An insert for a 3.5-inch drive carrier must fill the space when no drive is fitted, and adapt it to a 90 g 2.5-inch drive up to 15 mm high. In mm forward from the connector end, sideways from the carrier's midline and up from its underside, the carrier offers 102 of width, a recess for the retainer in its far side from 6.7 to 99.8 forward, 1 deep but 0.3 at 59 to 61, 2.5 studs 3 long at 28.5 and 130.1 on the near side and at 130.1 on the far side, all 19.75 up, and a far-side slot 7 wide at 14 forward, 4.4 to 6.0 up; the small drive lies with its connector end at 0, far side at +50.8 and base at 26.1, with M3 holes at 14 and 90.6, 23.1 up. A 0.4 steel retainer, 88.4 wide at its foot, needs a seat 8 up and must tilt until its pins draw back 2 mm, a spare stud with a 3.9 head needs a parking place, and 200,000 inserts are needed a year, to V-0.

The small drive takes the far rear corner, so what remains is an L. It is moulded in PC-ABS V0 as a shell with 1.5 mm walls, open underneath to save weight, with slides for the side holes.

The nest is 70.2 mm wide for a drive of 69.85 mm. Two pegs, 2.3 mm across and 2 mm long, enter the drive's near holes. A windowed plate, 1.5 mm thick, reaches under the drive to the retainer. Two keels, 5.5 mm deep below the plate, stiffen it from the long leg, but they end by 33 mm from the midline. Beyond them the plate is a spring: tilting its edge 9° moves the retainer's pins, 15.1 mm higher, by about 2.2 mm.

The retainer's foot slides under two bridges and snaps over nibs. A key 6 mm wide on the plate's edge enters the carrier's slot and holds that edge in height. A finger tub in the short leg gives a grip, and the clip in its rib parks the spare stud.

The model, in FreeCAD:

```python
"""Filler. x = 0 is the connector end, and forward is -x; y = 0 is the carrier's midline, and its far side is +y; z = 0 is its underside."""

import math
import FreeCAD as App
import Part
from FreeCAD import Vector


def about(middle, size):
    return middle - size / 2, middle + size / 2


DRAFT = 0.5
SLOPE = math.tan(math.radians(DRAFT))
PLAY = 0.2  # a side, between mouldings that move
DRIVE_W, HEIGHT = 101.6, 26.1
HALF = HEIGHT / 2
PEG_X, PEG_Z = (-130.1, -28.5), HALF - 6.35  # z from the tray's middle plane
PEG_D = 2.5
SEAT_D = 5
PIN_X, PIN_Z = (-90.6, -14), HEIGHT - 3
PIN_D, PIN_L, FLUTE_W = 2.3, 2, 3
NEST_FAR = DRIVE_W / 2  # with their far sides flush, both drives have their connector in one place (SFF-8223, SFF-8323)
NEST_NEAR = NEST_FAR - 70.2  # for a drive of 69.85 +-0.25
INNER = 51
COLLAR_D = 5.6
HEAD_D = 3.9
FILLER_X, FILLER_Y, LEG_X, SKIN = (-146.6, -0.8), 49.6, -107.4, 1.5
CORNER_R, EDGE_R = 2.5, 1
TUB_X, TUB_W, TUB_L, TUB_Z, TUB_R = -127.2, 23.2, 58.8, 13.5, 3.5
CLIP_GAP, CLIP_MOUTH, CRADLE_H, PIT = 4, 6.8, COLLAR_D / 2 + 0.1, (6.2, (0.8, 6.2))  # in the tub's rib, for the spare stud; the pit's width and y
CLIP_WAIST = HEAD_D - 0.2  # the stud's head clicks past it
CRADLES, CRADLE_T = ((-0.6, 6.2, 3.8), (-3.2, 5.6, PEG_D + 0.2)), 1.2  # y, width and seat; the stud's collar lies between them
FLOOR_Z, FLOOR_X, FLOOR_W, FLOOR_Y = 9.5, -53.3, 92, (-11.1, NEST_FAR - 0.5)
RIM_Z = FLOOR_Z - SKIN
NECK_X, SPINE_W, BAR_Y = (-84.4, -20.2), 7.8, (12.4, 20.1)
PANE_W, FAR_STEP_X, NEAR_STEP_X = 76.2, (-78.2, -28.4), (-74.5, -30.1)  # four stepped windows
FAR_PANE_Y, NEAR_PANE_Y = (36.9, 42.3), (-3.2, -14.2)  # the step, and the end
SILL_Y, SILL_Z, FOOT_Y, FOOT_W = 43.5, 6.7, 45.3, 88.4
BRIDGE_X, BRIDGE_Y, BRIDGE_Z, BRIDGE_SIDE, SCALLOP_PITCH = (8, 26.3), 47.2, RIM_Z + 0.5, 1.3, 7  # x from the plate's middle
BRIDGE_TOP = FLOOR_Z + 0.4  # a little above the plate, so that they fill
KEEL_T, KEEL_PITCH, KEEL_Z, KEEL_END, CROSS_Y = 1.5, 4.4, 2.5, (24, 33), 17.5  # ribs under the plate
BRACE, BRACE_T, BRACE_H = ((-55.5, -48), (-82, -20.1), (-108, -48.7), (TUB_X, -30.3), (-145.7, -45)), 1.3, 11  # zigzag rib in the shell
KEY_W, KEY_Z, KEY_TIP = 6, (4.6, 5.8), 54  # holds the plate's far edge in the rail, by the small drive's connector
GATE_MARKS = ((-93.8, 41, FLOOR_Z), (-14.7, 41, FLOOR_Z), (TUB_X, -19, TUB_Z))
TONGUE_W = BRIDGE_X[1] - BRIDGE_X[0] - 2 * BRIDGE_SIDE - 2 * PLAY
TONGUE_X = [FLOOR_X + side * sum(BRIDGE_X) / 2 for side in (-1, 1)]
NIB_W, NIB_Y = 3, (47.5, 48.7)  # under each bridge; the retainer's foot has an eye for it


def outline(*corners):
    """A polygon; a corner (u, v, r) is rounded."""
    points = [Vector(c[0], c[1], 0) for c in corners]
    bends = []
    for i, corner in enumerate(corners):
        point = points[i]
        if len(corner) == 2:
            bends.append((point,))
            continue
        r = corner[2]
        back = (points[i - 1] - point).normalize()
        ahead = (points[(i + 1) % len(points)] - point).normalize()
        half = back.getAngle(ahead) / 2
        reach = r / math.tan(half)
        middle = point + (back + ahead).normalize() * (r / math.sin(half) - r)
        bends.append((point + back * reach, middle, point + ahead * reach))
    edges = []
    for bend, following in zip(bends, bends[1:] + bends[:1]):
        if len(bend) == 3:
            edges.append(Part.Arc(*bend).toShape())
        edges.append(Part.LineSegment(bend[-1], following[0]).toShape())
    return Part.Wire(edges)


def span(u, v, r=0):
    """A rectangle between the limits u and v."""
    return outline(*[(a, b, r) if r else (a, b) for a, b in ((u[0], v[0]), (u[1], v[0]), (u[1], v[1]), (u[0], v[1]))])


def slot(a, b, width):
    """A slot whose ends are rounded about a and b."""
    a, b = Vector(a[0], a[1], 0), Vector(b[0], b[1], 0)
    along = (b - a).normalize() * (width / 2)
    aside = Vector(-along.y, along.x, 0)
    return Part.Wire([
        Part.LineSegment(a - aside, b - aside).toShape(),
        Part.Arc(b - aside, b + along, b + aside).toShape(),
        Part.LineSegment(b + aside, a + aside).toShape(),
        Part.Arc(a + aside, a - along, a - aside).toShape(),
    ])


def plan(z):
    """Workplane x, y; extrudes toward +z."""
    return App.Placement(Vector(0, 0, z), App.Rotation())


def flank(y):
    """Workplane x, z; extrudes toward -y."""
    return App.Placement(Vector(0, y, 0), App.Rotation(Vector(1, 0, 0), 90))


def across(x):
    """Workplane y, z; extrudes toward +x."""
    return App.Placement(Vector(x, 0, 0), App.Rotation(Vector(1, 1, 1), 120))


def prism(place, section, long):
    """The section, extruded from its workplane."""
    solid = Part.Face(section).extrude(Vector(0, 0, long))
    solid.Placement = place
    return solid


def drafted(u, v, r, z, long):
    """A rounded block between the limits u and v that narrows from z on."""
    inset = abs(long) * SLOPE
    root = span(u, v, r)
    tip = span((u[0] + inset, u[1] - inset), (v[0] + inset, v[1] - inset), r - inset)
    return Part.makeLoft([root.translated(Vector(0, 0, z)), tip.translated(Vector(0, 0, z + long))], True, True)


def wedge(middle, size, root, tip):
    """The section of a rib that narrows from the height root to the height tip."""
    a, b = about(middle, size)
    c, d = about(middle, size - 2 * abs(tip - root) * SLOPE)
    return outline((a, root), (b, root), (d, tip), (c, tip))


def peg(x, z, root, tip, d):
    """A peg along y with a rounded root and a tapered, rounded nose."""
    long = tip - root
    section = outline((0, -0.2), (d / 2 + 0.4, -0.2), (d / 2 + 0.4, 0), (d / 2, 0, 0.3), (d / 2 - 0.05, long - 1.3), (d / 2 - 0.4, long, 0.4), (0, long))
    return Part.Face(section).revolve(Vector(0, 0, 0), Vector(0, 1, 0), 360).translated(Vector(x, root, z))


FILLER_HOLES = ((PEG_X[0], -1), (PEG_X[1], -1), (PEG_X[0], 1))  # x and side

tall = HEIGHT - RIM_Z
foot = tall * SLOPE


def block(inset):
    """The shell's L-shaped block, drafted toward the top."""
    height = tall - foot - inset
    sections = []
    for z, i in ((RIM_Z, inset), (RIM_Z + height, inset + height * SLOPE)):
        x0, x1, y, r = FILLER_X[0] + i, FILLER_X[1] - i, FILLER_Y - i, CORNER_R - i
        section = outline((x0, -y, r), (x1, -y, r), (x1, NEST_NEAR - i, r), (LEG_X - i, NEST_NEAR - i, 0.5 + i), (LEG_X - i, y, r), (x0, y, r))
        sections.append(section.translated(Vector(0, 0, z)))
    return Part.makeLoft(sections, True, True)


# L-shaped shell, open underneath
filler = block(-foot)
filler = filler.makeFillet(EDGE_R, [e for e in filler.Edges if e.CenterOfMass.z > HEIGHT - 0.01])
filler = filler.cut(block(SKIN - foot))

# Finger tub, parted by a rib with a clip
filler = filler.fuse(drafted(about(TUB_X, TUB_W + 2 * SKIN), about(0, TUB_L + 2 * SKIN), TUB_R + SKIN, HEIGHT - SKIN, TUB_Z - HEIGHT))
filler = filler.cut(drafted(about(TUB_X, TUB_W), about(0, TUB_L), TUB_R, HEIGHT, TUB_Z - HEIGHT))
mouth = []
for edge in filler.Edges:
    c = edge.CenterOfMass
    if abs(c.x - TUB_X) < TUB_W / 2 + 0.5 and abs(c.y) < TUB_L / 2 + 0.5 and abs(c.z - HEIGHT) < 0.01:
        mouth.append(edge)
filler = filler.makeFillet(0.6, mouth)
rib = outline((-0.7, TUB_Z), (0.7, TUB_Z), (0.55, HEIGHT - 0.1), (-0.55, HEIGHT - 0.1))
filler = filler.fuse(prism(across(TUB_X - TUB_W / 2 - 0.7), rib, TUB_W + 1.4))
axis = TUB_Z + CRADLE_H
gaps = ((CLIP_GAP, TUB_Z), (CLIP_GAP, axis), (CLIP_WAIST, axis + 1), (CLIP_GAP, axis + 2), (CLIP_GAP + 0.2, HEIGHT - 2), (CLIP_MOUTH, HEIGHT))
clip = outline(*[(TUB_X + gap / 2, z) for gap, z in gaps], *[(TUB_X - gap / 2, z) for gap, z in reversed(gaps)])
filler = filler.cut(prism(flank(1), clip, 2))
for y, wide, seat in CRADLES:
    cradle = prism(flank(y), span(about(TUB_X, wide), (TUB_Z, axis)), CRADLE_T)
    filler = filler.fuse(cradle.cut(Part.makeCylinder(seat / 2, CRADLE_T, Vector(TUB_X, y, axis), Vector(0, -1, 0))))
filler = filler.cut(prism(plan(TUB_Z), span(about(TUB_X, PIT[0]), PIT[1]), -0.3))

# Side holes as on a 3.5-inch drive, and pegs for the 2.5-inch drive
for x, side in FILLER_HOLES:
    centre, inward = Vector(x, side * DRIVE_W / 2, HALF + PEG_Z), Vector(0, -side, 0)
    filler = filler.fuse(Part.makeCylinder(SEAT_D / 2, 2, centre, inward))
    filler = filler.cut(Part.makeCylinder(PEG_D / 2 + 0.1, 4, centre, inward))
for x in PIN_X:
    # under each peg the wall's draft is reversed, for the core
    flute = outline((NEST_NEAR - 0.2, RIM_Z), (NEST_NEAR + 1, RIM_Z), (NEST_NEAR + 1, PIN_Z), (NEST_NEAR - 0.05, PIN_Z))
    filler = filler.cut(prism(across(x - FLUTE_W / 2), flute, FLUTE_W))
    filler = filler.fuse(peg(x, PIN_Z, NEST_NEAR - 0.3, NEST_NEAR + PIN_L, PIN_D))

# Windowed plate
x0, x1 = about(FLOOR_X, FLOOR_W)
plate = prism(
    plan(RIM_Z),
    outline((NECK_X[0], NEST_NEAR), (NECK_X[1], NEST_NEAR), (NECK_X[1], FLOOR_Y[0], 0.8), (x1, FLOOR_Y[0], 3), (x1, FLOOR_Y[1], 0.5),
            (x0, FLOOR_Y[1], 0.5), (x0, FLOOR_Y[0], 3), (NECK_X[0], FLOOR_Y[0], 0.8)),
    SKIN,
)
for steps, (knee, end), y in ((NEAR_STEP_X, NEAR_PANE_Y, BAR_Y[0]), (FAR_STEP_X, FAR_PANE_Y, BAR_Y[1])):
    for spine, step, edge in zip(about(FLOOR_X, SPINE_W), steps, about(FLOOR_X, PANE_W)):
        pane = outline((spine, y, 1), (edge, y, 1), (edge, knee, 1), (step, knee, 3), (step, end, 0.8), (spine, end, 1))
        plate = plate.cut(prism(plan(RIM_Z), pane, SKIN))
filler = filler.fuse(plate)

# Two keels run from webs in the long leg under the plate's spine, and a rib crosses them: they carry the small drive
y0, y1 = SKIN / 2 - FILLER_Y, NEST_NEAR - SKIN / 2
profile = outline((y0, HEIGHT), (y0, HALF), (y1 - 5, KEEL_Z), (KEEL_END[0], KEEL_Z), (KEEL_END[1], RIM_Z), (y1, RIM_Z), (y1, HEIGHT))
for x in about(FLOOR_X, KEEL_PITCH):
    keel = prism(flank(KEEL_END[1] + 1), wedge(x, KEEL_T, HEIGHT - SKIN, KEEL_Z), KEEL_END[1] + 1 + FILLER_Y)
    filler = filler.fuse(keel.common(prism(across(FLOOR_X - SPINE_W / 2), profile, SPINE_W)))
cross = prism(across(FLOOR_X - FLOOR_W / 2), wedge(CROSS_Y, BRACE_T, RIM_Z, KEEL_Z + 1), FLOOR_W)
cross = cross.common(prism(flank(CROSS_Y + BRACE_T), wedge(FLOOR_X, FLOOR_W - 6, RIM_Z, KEEL_Z + 1), 2 * BRACE_T))
filler = filler.fuse(cross)

# A zigzag rib keeps the shell from twisting under them
brace_tip = BRACE_T - 2 * BRACE_H * SLOPE
for a, b in zip(BRACE, BRACE[1:]):
    root = slot(a, b, BRACE_T).translated(Vector(0, 0, HEIGHT - SKIN))
    tip = slot(a, b, brace_tip).translated(Vector(0, 0, HEIGHT - SKIN - BRACE_H))
    filler = filler.fuse(Part.makeLoft([root, tip], True, True))

# Channel for the retainer's foot: three seats under it, two bridges over it
sill = span(about(FLOOR_X, FLOOR_W), (SILL_Y, FLOOR_Y[1]), 0.5)
filler = filler.fuse(prism(plan(RIM_Z), sill, SILL_Z - RIM_Z))
for spine, step in zip(about(FLOOR_X, SPINE_W), FAR_STEP_X):
    start, low, corner = Vector(spine, RIM_Z, 0), Vector(step, SILL_Z - 1, 0), Vector(step, RIM_Z, 0)
    web = Part.Wire([
        Part.Arc(start, Vector((spine + step) / 2, SILL_Z - 0.4, 0), low).toShape(),
        Part.LineSegment(low, corner).toShape(),
        Part.LineSegment(corner, start).toShape(),
    ])
    filler = filler.fuse(prism(flank(SILL_Y), web, SILL_Y - FAR_PANE_Y[1]))
bridges = [about(x, BRIDGE_X[1] - BRIDGE_X[0]) for x in TONGUE_X]
channel = prism(plan(RIM_Z), span(about(FLOOR_X, FOOT_W + 2 * PLAY), (FOOT_Y, INNER)), SKIN)
for x in bridges:
    channel = channel.cut(prism(plan(RIM_Z), span(x, (FOOT_Y, INNER)), SKIN))
filler = filler.cut(channel)
for x in bridges:
    filler = filler.cut(prism(plan(BRIDGE_Z), span(x, (FOOT_Y, INNER)), -3))
    filler = filler.fuse(prism(plan(FLOOR_Z), span(x, (SILL_Y, FLOOR_Y[1])), BRIDGE_TOP - FLOOR_Z))
for x in TONGUE_X:
    tongue = span(about(x, TONGUE_W + 2 * PLAY), (SILL_Y, BRIDGE_Y))
    filler = filler.cut(prism(plan(BRIDGE_TOP), tongue, SILL_Z - BRIDGE_TOP))
    for u in about(x, SCALLOP_PITCH):
        u0, u1 = about(u, 4.5 - 1.6)
        scallop = slot((u0, BRIDGE_Y - 0.5), (u1, BRIDGE_Y - 0.5), 1.6)
        filler = filler.cut(prism(plan(BRIDGE_TOP), scallop, SILL_Z - BRIDGE_TOP))
for x in TONGUE_X:
    nib = outline((NIB_Y[1], BRIDGE_Z), (NIB_Y[0], BRIDGE_Z), (NIB_Y[0], RIM_Z), (NIB_Y[0] + 0.3, RIM_Z))
    filler = filler.fuse(prism(across(x - NIB_W / 2), nib, NIB_W))

# Key under the plate's far edge
low, high = KEY_Z
key = outline((BRIDGE_Y, SILL_Z), (BRIDGE_Y + 0.2, low), (KEY_TIP - 0.8, low), (KEY_TIP, low + 0.5), (KEY_TIP, high - 0.3), (KEY_TIP - 0.8, high), (FLOOR_Y[1], high), (FLOOR_Y[1], SILL_Z))
filler = filler.fuse(prism(across(PIN_X[1] - KEY_W / 2), key, KEY_W))

for x, y, z in GATE_MARKS:
    filler = filler.cut(Part.makeCone(1.1, 1.6, 0.4, Vector(x, y, z - 0.4)))

result = filler.removeSplitter()
Part.show(result)
```
